A vertical ball screw in a robot's lift needs steadying at its upper end, where a brake also sits. This part joins both to the lift's column. Datum: screw axis.

- Column: top face 20 × 30 mm, centred 57 mm behind the axis, with two M5 threads 17 mm apart across.
- Screw: 8 mm journal in a bearing 16 mm outside and 5 mm wide. The screw is fixed axially at its lower end and grows with heat.
- Brake, on top: 56 mm in diameter with a 15 mm bore, three M3 screws on 48 mm, 1.3 N m.
- Ball nut, below: six screw heads on 38 mm, at 45°, 90° and 135° on each side of the line to the column, 9.5 mm across and 2.75 mm high. When the lift just touches its end buffer, the nut's flange is 15 mm short of the column's top; in a hard overrun it comes up to 14 mm closer.

Speed is up to 4,800 rpm. 150 a year.

The screw must run true to the column. Bearing seat and screw holes are cut in one set-up, in a plate milled from 6061-T6, but that alone does not place the seat: the 5.5 mm holes let the head shift 0.25 mm either way on its M5 screws, and turn on them, which swings the seat up to 0.25 × 57 / 8.5 = 1.7 mm sideways. So the ball nut is made fast first, with the lift at the bottom, where the screw's lower bearing centres the nut. Then the lift goes to the top of its stroke, where the nut centres the screw, and only there are the head's M5 screws tightened.

It is 7 mm thick: a 58 mm disc under the brake, with a 30 mm wide tail to the column. Fillets of 10 mm join the two.

The bearing's seat is 5.5 mm deep for a 5 mm bearing. That leaves 0.25 mm above and below, so the screw can grow without loading it. A 14 mm hole leaves a narrow ledge under the bearing, and the brake closes the seat from above.

In a hard overrun only 1 mm would remain over the nut's flange, less than its screw heads' 2.75 mm. Six pockets in the underside, 10.5 mm wide and 2 mm deep, take the heads and keep 0.25 mm clear. The brake's M3 threads go right through.

The part in CadQuery (millimetres):

```python
"""Lift head."""

import math
import cadquery as cq

CLEARANCE = {3: 3.4, 4: 4.5, 5: 5.5, 6: 6.6}
LEAD_IN = 0.5


def ring(diameter, count, start=0):
    """Points on a bolt circle."""
    turns = [math.radians(start + 360 * k / count) for k in range(count)]
    return [(diameter / 2 * math.cos(t), diameter / 2 * math.sin(t)) for t in turns]


def shifted(points, x, y=0):
    return [(u + x, v + y) for u, v in points]


SCREW_OFFSET = 50  # ball screw behind the quill
HEAD_BEARING = (8, 16, 5)
NUT_BOLTS = ring(38, 4, 45) + ring(38, 2, 90)
CARRIAGE_BACK = 74
BLOCK_H = 24
COLUMN_WIDTH, COLUMN_DEPTH, RAIL_GROOVE = 30, 20, 1
COLUMN_BOLTS = ring(17, 2, 90)
RAIL_X = CARRIAGE_BACK - SCREW_OFFSET + BLOCK_H  # from the ball screw, like COLUMN_X
COLUMN_X = RAIL_X - RAIL_GROOVE + COLUMN_DEPTH / 2
DECK_BACK = COLUMN_X + COLUMN_DEPTH / 2
HEAD_T = 7
HEAD_D = 58
HEAD_BORE = 14
HEAD_RELIEF, HEAD_RELIEF_H = 10.5, 2  # over the ball nut's screws
HEAD_FLOAT = 0.25
HEAD_SEAT = HEAD_BEARING[2] + 2 * HEAD_FLOAT
BRAKE_BOLTS = ring(48, 3, 60)


def head_blank():
    deck = cq.Workplane("XY").box(DECK_BACK, COLUMN_WIDTH, HEAD_T, centered=(False, True, False))
    blank = cq.Workplane("XY").circle(HEAD_D / 2).extrude(HEAD_T).union(deck)
    blank = blank.edges("|Z").edges("<X").fillet(10)
    return blank.edges("|Z").edges(">X").fillet(2)


def seat(body, diameter, depth):
    """A pilot bore with its lead-in."""
    return (
        body.faces(">Z").workplane(origin=(0, 0, HEAD_T))
        .hole(diameter, depth)
        .edges(cq.selectors.NearestToPointSelector((0, 0, HEAD_T)))
        .chamfer(LEAD_IN)
    )


reliefs = cq.Workplane("XY").pushPoints(NUT_BOLTS).circle(HEAD_RELIEF / 2).extrude(HEAD_RELIEF_H)

head = (
    seat(head_blank(), HEAD_BEARING[1], HEAD_SEAT)
    .faces(">Z").workplane(origin=(0, 0, HEAD_T))
    .hole(HEAD_BORE)
    .faces(">Z").workplane(origin=(0, 0, HEAD_T))
    .pushPoints(BRAKE_BOLTS).hole(3)
    .cut(reliefs)
    .faces(">Z").workplane(origin=(0, 0, HEAD_T))
    .pushPoints(shifted(COLUMN_BOLTS, COLUMN_X)).hole(CLEARANCE[5])
)

result = head
```
